In front of each robot shoulder a metal strap carries the upper arm. Its screws and the cable that leaves its centre are in plain view. Please cover them; the cover turns with the arm.

Measure forward from the strap's back seat. The strap's front is at 9 mm. Seen from the front it is round, 60 mm across, and then narrows gently downward to 44 mm at 67 mm below the axis. Its upper edge has two radial M2 threads, 7 mm deep, at 60 and 120 degrees, 4 mm forward of the seat. The cable needs 4 mm in front of the strap within 18 mm of the axis. From there it runs down sunk in a groove in the strap's front, 9 mm wide and 5 mm deep.

Behind, at −2 mm, lies the fixed shoulder barrel, 70 mm across, which the cover should continue without rubbing. Below, a sleeve takes over, with a round recess 71 mm across. Only knocks load it. It is painted, and we need 80 a year.

The cover continues the barrel, so it is 70 across and leaves 0.5 to the sleeve's recess. Its rim ends at −1, which is 1 mm off the fixed part. In front it closes with a dome, 10 over the strap.

Powder-printed nylon suits 80 painted pieces a year with a pocket shaped like the strap. The pocket rests on the strap's upper edge and has 0.3 of play at the sides. Inside the dome a recess 38 wide and 5 deep leaves room for the cable.

Two M2 screws go in radially from above, so none shows in front. The rim is 5 thick there. Each head sinks into a 4.3 counterbore and bears on about 2.5 mm of nylon.

Further down, the strap's flank comes close to the disc's edge, and the rim would run out to a feather that neither prints nor survives a knock. I end it bluntly 18.5 below the axis, where it is still about 1.4 wide. The disc is symmetrical and fits both arms.

The model, in CadQuery:

```python
"""Shoulder disc. A dome over the strap's screws and the cable that leaves its centre.

The origin lies on the axis, 38 behind the strap's back seat; forward is -Y and up is +Z."""

import math
import cadquery as cq

PILOT = 1.5
A2_FACE = -38
STRAP_T = 9
SHOULDER_DOME, SHOULDER_DISC_SCREWS = 10, (60, 120)
SHOULDER_RIM_END = -18.5  # the discs' rims end blunt beside the straps
CASE_D = 70
CLEAR = {2: 2.4}
A3_BACK = -66


def polar(radius, angle):
    return radius * math.cos(math.radians(angle)), radius * math.sin(math.radians(angle))


def upper_strap(more, start, end):
    """The taut outline round the strap's head and its two lower corners, extruded forward."""
    r, x, z = 30 + more, 22 + more, A3_BACK - PILOT
    tx, tz = polar(r, math.degrees(math.atan2(z, x) + math.acos(r / math.hypot(x, z))))
    return (
        cq.Workplane("XZ", origin=(0, start, 0))
        .moveTo(-x, z)
        .lineTo(x, z)
        .lineTo(tx, tz)
        .threePointArc((0, r), (-tx, tz))
        .close()
        .extrude(start - end)
    )


radius, rim, seat = CASE_D / 2, A2_FACE + 1, A2_FACE - STRAP_T

# The dome's arc meets the rim in a rounded corner
apex, edge_r = seat - SHOULDER_DOME, 4
rise = SHOULDER_DOME - 3
dome_r = (radius**2 + rise**2) / (2 * rise)
dome_y = apex + dome_r
corner_x = radius - edge_r
corner_y = dome_y - math.sqrt((dome_r - edge_r) ** 2 - corner_x**2)
k = dome_r / (dome_r - edge_r)

part = (
    cq.Workplane("XY")
    .moveTo(0, apex)
    .lineTo(0, rim)
    .lineTo(radius, rim)
    .lineTo(radius, corner_y)
    .tangentArcPoint((corner_x * k, dome_y + (corner_y - dome_y) * k), relative=False)
    .tangentArcPoint((0, apex), relative=False)
    .close()
    .revolve(360, (0, 0, 0), (0, 1, 0))
)
part = part.cut(upper_strap(0.3, rim, seat).translate((0, 0, -0.3)))
part = part.cut(
    cq.Workplane("XY")
    .box(2 * radius, rim - seat, radius, centered=(True, False, False))
    .translate((0, seat, SHOULDER_RIM_END - radius))
)
part = part.cut(cq.Workplane("XZ", origin=(0, seat, 0)).circle(38 / 2).extrude(5))
for angle in SHOULDER_DISC_SCREWS:  # screwed from above
    x, z = polar(radius - 2.5, angle)
    plane = cq.Plane(origin=(x, A2_FACE - 4, z), xDir=(0, 1, 0), normal=(x, 0, z))
    part = part.cut(cq.Workplane(plane).circle(CLEAR[2] / 2).extrude(-3))
    part = part.cut(cq.Workplane(plane).circle(4.3 / 2).extrude(3))

result = part
```
